Slotted floor plates cover the coolant sumps of a large grinder. Each of these supports holds a plate up and keeps it from sliding.

Heights are from the sump's floor, which is steel and can be welded to.

- The floor plate's underside lies at 260 mm. The plate is 6 mm thick and can be lifted off.
- Over the support's middle the plate has a hole 32 mm in diameter. In four of the fourteen places this hole lies at the plate's edge and is open to one side. In four others two plates meet over the support, with half the hole in each.
- Nothing may stand above the plate's top.
- Coolant runs about 30 mm deep along the sump and must pass.
- Ten stand across the sump, with 755 mm between its wall and a moving carriage. Four stand along a wall, whose face is 17 mm from their centre plane.
- Load: a person, 1 kN at any point.
- 42 a year, all alike.

Coolant has to pass under something that also carries a person, so the support is a small bridge. It is laser-cut in one piece from 20 mm S235 plate, which fits the 17 mm beside the wall with 7 mm to spare.

It is 670 mm long and stands on two feet 80 mm wide. The opening between them is 510 mm wide and 130 mm high, far above the 30 mm stream, with 30 mm radii in its corners. The beam above it is 130 mm deep. With 1 kN at mid-span, the moment is 1,000 × 510/4 = 127,500 Nmm, and the stress is 127,500/(20 × 130²/6) = 2.3 MPa.

A lug 20 mm wide and 6 mm high rises from the middle into the plate's hole and ends flush with its top. Across its corners it measures 28.3 mm, so the plate drops over it easily. The lug is part of the same cut and needs no screw. The feet are welded to the floor.

The part in OpenSCAD (millimetres):

```openscad
// Bearer. Carries a tread plate, locates it by a lug, and lets the coolant pass below

$fn = 96;

SUMP_Z = -260;
TREAD_T = 6;
BEARER_L = 670;
BEARER_T = 20;

end = BEARER_L / 2;
foot = BEARER_L / 2 - 80;
top = -SUMP_Z;
lug = BEARER_T / 2;
passage_h = 130;
passage_r = 30;
eps = 0.01;

// Coolant passage between the feet, rounded at its upper corners
module passage() {
    hull() {
        translate([-foot, -eps])
            square([2 * foot, eps]);
        for (side = [-1, 1])
            translate([side * (foot - passage_r), passage_h - passage_r])
                circle(r = passage_r);
    }
}

module outline() {
    difference() {
        translate([-end, 0])
            square([BEARER_L, top]);
        passage();
    }
    translate([-lug, top - eps])
        square([2 * lug, TREAD_T + eps]);
}

rotate([90, 0, 90])
    linear_extrude(height = BEARER_T, center = true)
        outline();
```
